Halfway along each side of a deep-sea vehicle's buoyancy pack, an upright thruster needs open water, and two of these parts, one above the other, fill the space round it. From the flat face of the pack's core the space reaches 388 mm outwards; it is 822 mm long between the neighbouring modules, and the two parts share 714 mm of height. The thruster's nozzle, 340 mm across, stands midway along and tilted, its nearest edge 43 mm from the core, and wants at least 120 mm of water ahead and behind. Each part should lift 15 kg or more at 600 bar; four are made a year.

Buoyancy at 600 bar calls for syntactic foam, here of 560 kg/m³. A block is bonded up, milled to shape and painted.

The recess is part of a circle of 350 mm radius, centred 373 mm out from the core. It leaves 23 mm of foam at its deepest point, so the core stays covered and the nozzle clears by 20 mm. Ahead of the nozzle and behind it there are about 140 mm of water. A square recess would give more water in the corners, but would cost foam and leave sharp inner corners to crack.

What remains is about 0.041 m³, which lifts 0.041 x 465 = 19 kg.

Each part is 357 mm high, half of the space. The cutter goes in from both ends, so it reaches only 179 mm deep. The recess has no top or bottom, so one shape serves both levels and both sides. Its outer lips are rounded to 45 mm, since a sharp foam edge would chip.

CAD program (FreeCAD, mm):

```python
"""Waist foam. y runs outwards from the vehicle's middle, so the core's flat face lies at y = CROWN_Y (457.2); x = 0 is halfway along the part, and z = 0 its lower end."""

import math

import FreeCAD as App
import Part
from FreeCAD import Vector

FOAM_Z = 1370
MID_X = 235  # lift point, upright thrusters and recesses
STOCK_BLOCK = (127, 304.8)  # a stock block of syntactic foam is 127 x 304.8 x 304.8
STACKS = {"middle": 6}  # blocks along x
ROD_GAP = 30
OUTER = dict(top=2092)
FOAM_Y = 845
FOAM_INSET = 8
RECESS_R, RECESS_Y, RECESS_LIP = 350, 830, 45
CROWN_Y = 1.5 * STOCK_BLOCK[1]
SLICES = {"Waist foam": (OUTER["top"] - FOAM_INSET - FOAM_Z) / 2}
WAIST_X = [MID_X + s * (STACKS["middle"] * STOCK_BLOCK[0] / 2 + ROD_GAP) for s in (-1, 1)]

half_x = (WAIST_X[1] - WAIST_X[0]) / 2
mouth_x = math.sqrt(RECESS_R**2 - (FOAM_Y - RECESS_Y) ** 2)  # where the recess meets the outer face
height = SLICES["Waist foam"]

recess = Part.Arc(
    Vector(mouth_x, FOAM_Y, 0),
    Vector(0, RECESS_Y - RECESS_R, 0),
    Vector(-mouth_x, FOAM_Y, 0),
).toShape()
sides = Part.makePolygon([
    Vector(-mouth_x, FOAM_Y, 0),
    Vector(-half_x, FOAM_Y, 0),
    Vector(-half_x, CROWN_Y, 0),
    Vector(half_x, CROWN_Y, 0),
    Vector(half_x, FOAM_Y, 0),
    Vector(mouth_x, FOAM_Y, 0),
])
plan = Part.Face(Part.Wire([recess] + sides.Edges))
waist = plan.extrude(Vector(0, 0, height))

# upright edges at the mouth of the recess
lips = [
    e for e in waist.Edges
    if abs(e.CenterOfMass.y - FOAM_Y) < 0.01
    and abs(e.CenterOfMass.z - height / 2) < 0.01
    and abs(e.CenterOfMass.x) < RECESS_R + 1
]
waist = waist.makeFillet(RECESS_LIP, lips)

result = waist
Part.show(result)
```
